A toy vehicle of about 380 g runs on two endless tracks; this is one of them. Positions are from the driving wheel's axle and the wheels' middle plane.

- Driving wheel: 11 teeth on each side of a central groove 7.6 mm wide. Tooth tips at radius 20.75, roots at 19.45, teeth from 3.8 to 11.1 mm off the middle. The groove is free down to radius 14.7.
- Plain wheel, 103 mm ahead: the same groove; a flange of radius 20.75 from 3.8 to 5 mm off the middle, then a drum of 19.45.
- Upper roller, radius 13, 43 ahead and 18.6 above; lower roller, radius 13, 63.5 ahead and 7.1 below. Both are grooved alike.
- A frame stands 12.8 mm inboard of the middle plane.
- Pull up to 2.5 N. No tensioner is provided.
- Floors, carpet and dry paving; it must not run off in turns.
- 200,000 a year.

With no tensioner, the track has to be elastic and slightly short. I mould it in TPE as one closed ring, in its fitted outline, parted at mid-width so that it peels off the core.

The band is 1.4 mm thick. On the driving wheel its middle lies at 20.75 + 0.7 = 21.45 mm, so 11 teeth give a pitch of 12.25. I use 28 links and mould them at 12.14, which leaves about 3 mm of stretch over the loop.

Cogs 1.3 mm high fill the depth between tooth tips and roots. They are 6 mm long at each edge, which leaves a bare strip for the plain wheel's flange. Between them a lug 4.6 mm high runs in the groove and keeps the track on in turns. It is at most 6.6 mm wide, against 7.6.

Outside, each link has two ribs 2.5 mm high and 18.5 long, one from each edge, staggered by 4 mm. At 24 mm wide, the track clears the frame by 0.8.

The part in CadQuery (millimetres):

```python
"""Track."""

import math
import cadquery as cq

WHEELBASE = 103
TRACK_W = 24
BAND_R, BAND_T, ARCH_R = 20.1, 1.4, 145
LINKS, FIRST_LINK_X = 28, 0.4
RIB_H, RIB_FOOT, RIB_TIP, RIB_L, RIB_STAGGER = 2.5, 2, 1.5, 18.5, 4
COG_H, COG_FOOT, COG_TIP, COG_L = 1.3, 2.4, 1.6, 6
LUG_H, LUG_FOOT, LUG_TIP, LUG_W, LUG_TIP_W = 4.6, 2.4, 1.4, 6.8, 5.6
ARCH = (-WHEELBASE / 2, -math.sqrt((ARCH_R - BAND_R) ** 2 - (WHEELBASE / 2) ** 2))
ARCH_ANGLE = math.asin(WHEELBASE / 2 / (ARCH_R - BAND_R))
IDLER = (-WHEELBASE, 0)


def prism(outline, z0, z1):
    """An outline drawn up from z0 to z1."""
    return cq.Workplane("XY", origin=(0, 0, z0)).polyline(outline).close().extrude(z1 - z0)


def track_line(out):
    """The track's loop, so far outside the band's inner face: floor, sprocket, arch and idler."""
    r, s, c = BAND_R + out, math.sin(ARCH_ANGLE), math.cos(ARCH_ANGLE)
    rear, front = (r * s, r * c), (-WHEELBASE - r * s, r * c)
    return (
        cq.Workplane("XY")
        .moveTo(-WHEELBASE, -r)
        .lineTo(0, -r)
        .threePointArc((r, 0), rear)
        .threePointArc((ARCH[0], ARCH[1] + ARCH_R + out), front)
        .threePointArc((-WHEELBASE - r, 0), (-WHEELBASE, -r))
        .close()
    )


def link_places(ahead=0):
    """One place a link, on the band's inner face: x along the track, y inward."""
    middle = BAND_R + BAND_T / 2
    wrap, arch = (math.pi - ARCH_ANGLE) * middle, 2 * ARCH_ANGLE * (ARCH_R + BAND_T / 2)
    length, places = 2 * wrap + arch + WHEELBASE, []
    for k in range(LINKS):
        s = (FIRST_LINK_X + ahead + k * length / LINKS) % length
        if s < wrap:
            centre, radius, turn = (0, 0), BAND_R, s / middle
        elif s < wrap + arch:
            centre, radius, turn = ARCH, ARCH_R, math.pi - ARCH_ANGLE + (s - wrap) / (ARCH_R + BAND_T / 2)
        elif s < 2 * wrap + arch:
            centre, radius, turn = IDLER, BAND_R, math.pi + ARCH_ANGLE + (s - wrap - arch) / middle
        else:
            centre, radius, turn = (s - length, 0), BAND_R, 0
        places.append(
            cq.Location((centre[0], centre[1], 0), (0, 0, 1), math.degrees(turn)) * cq.Location((0, -radius, 0))
        )
    return places


def wedge(foot, tip, y0, y1):
    return [(-foot / 2, y0), (foot / 2, y0), (tip / 2, y1), (-tip / 2, y1)]


half, root = TRACK_W / 2, -BAND_T / 2
rib, cog = wedge(RIB_FOOT, RIB_TIP, root, -BAND_T - RIB_H), wedge(COG_FOOT, COG_TIP, root, COG_H)
lug = prism(wedge(LUG_FOOT, LUG_TIP, root, LUG_H), -half, half).intersect(
    cq.Workplane("ZY").polyline(wedge(LUG_W, LUG_TIP_W, root, LUG_H)).close().extrude(half, both=True)
)
link = [prism(rib, half - RIB_L, half), prism(cog, half - COG_L, half), prism(cog, -half, COG_L - half), lug]
far_rib = prism(rib, -half, RIB_L - half)

features = [feature.val().moved(place) for place in link_places() for feature in link]
features += [far_rib.val().moved(place) for place in link_places(RIB_STAGGER)]

band = track_line(BAND_T).extrude(half, both=True).cut(track_line(0).extrude(half, both=True))
result = band.union(cq.Workplane("XY").newObject(features))
```
